Each end of an enclosed robot track needs a plate that shuts the beams, at the far end also the cover, and lets a crane lift the track. Take the track's middle and the beams' mid-height as datum. Two box beams, 100 wide and 350 high, stand with their middles 160 to each side; each has four M12 threads on 60 across by 200 high. The cover is 454 wide and its top is 400 up. A rib of 3 mm sheet under it, reaching down to 342 up, is held by two M6 screws 85 to each side, 368 up. At the near end a buffer stop on each beam, as wide as the beam, reaches 301 up, 4 behind the plate.

The track weighs up to a tonne and hangs on four M24 eyes with nuts behind, two at each end. It is stiff, so two of the four may carry it all: about 5 kN each. The eye holes must be shut in service against chips and coolant. 120 a year.

One flat plate does all three jobs: 10 mm S235, laser cut, 470 × 683 with 3 mm corners. It stands 8 past the cover at the top and on both sides, so it closes the cover's end. At the bottom it reaches 100 below the beams.

Eight M12 countersunk screws hold it, so no heads stand proud. Their cones are 26.9 wide and about 7 deep, which 10 mm can hold.

The lifting holes lie 180 to each side and 322 up, above the buffer stops and below the cover's rib, where a nut can go on behind. The nut is up to 41.6 over its corners and would catch the rib by 0.8, so a small washer, 39 wide and 4 thick, goes under it and sets it back past the rib's edge. The holes are threaded M26 × 1.5: an M24 shank passes through the thread, and a standard screw plug closes the hole afterwards. Two plain 6.6 mm holes take the rib's screws. Both ends use the same plate.

The slings must run straight up to a spreader, and the eyes must be rated for 5 kN square to their shanks. Each eye then pulls about 50 from the plate's middle, which makes 250 N m; on a strip 110 wide (110 × 10² / 6 = 1830 mm³) that is 136 N/mm², against a yield of 235. Led in at 45° to one hook, a sling would also pull 5 kN inward, 147 above the beams: 985 N m in all, or 251 N/mm² over half the plate's width, and the plate would bend.

The part in CadQuery (millimetres):

```python
"""End plate, lying on its inner face: x runs across the track, y up and z outward. The origin is the brief's datum; BEAM_Z and the other named heights count from the floor."""

import cadquery as cq

THIN = 2
MEDIUM = 3
CLEAR = {5: 5.5, 6: 6.6, 8: 9, 10: 11, 12: 13.5, 16: 18, 20: 22}  # ISO 273 clearance holes
BEAM_Y = 160
BEAM_Z = 470
END_W, END_T, END_BOTTOM, END_TOP = 470, 10, 195, 878
END_SCREW_PITCH = (60, 200)
LIFT_Y, LIFT_Z = 180, 792  # holes for M24 lifting eyes with a nut behind, plugged in service
PLUG_THREAD = 26
COVER_TOP = 870
BOW_TOP = COVER_TOP - THIN
BOW_SCREW_DOWN = 30
BOW_END_Y = 85
SIDES = (-1, 1)


def grid(pitch_x, pitch_y, x=0, y=0):
    return [(x + i * pitch_x / 2, y + j * pitch_y / 2) for i in SIDES for j in SIDES]


def both_ends(spots):
    return [(end * x, y) for end in SIDES for x, y in spots]


plate = (
    cq.Workplane("XY", origin=(0, (END_TOP + END_BOTTOM) / 2 - BEAM_Z, 0))
    .rect(END_W, END_TOP - END_BOTTOM)
    .extrude(END_T)
    .edges("|Z")
    .fillet(MEDIUM)
    .faces(">Z")
    .workplane(origin=(0, 0, END_T))
    .pushPoints(both_ends(grid(*END_SCREW_PITCH, x=BEAM_Y)))
    .cskHole(CLEAR[12], 26.9, 90)  # ISO 10642
    .pushPoints(both_ends([(LIFT_Y, LIFT_Z - BEAM_Z)]))
    .hole(PLUG_THREAD)
    .pushPoints(both_ends([(BOW_END_Y, BOW_TOP - BOW_SCREW_DOWN - BEAM_Z)]))
    .hole(CLEAR[6])
)

result = plate
```
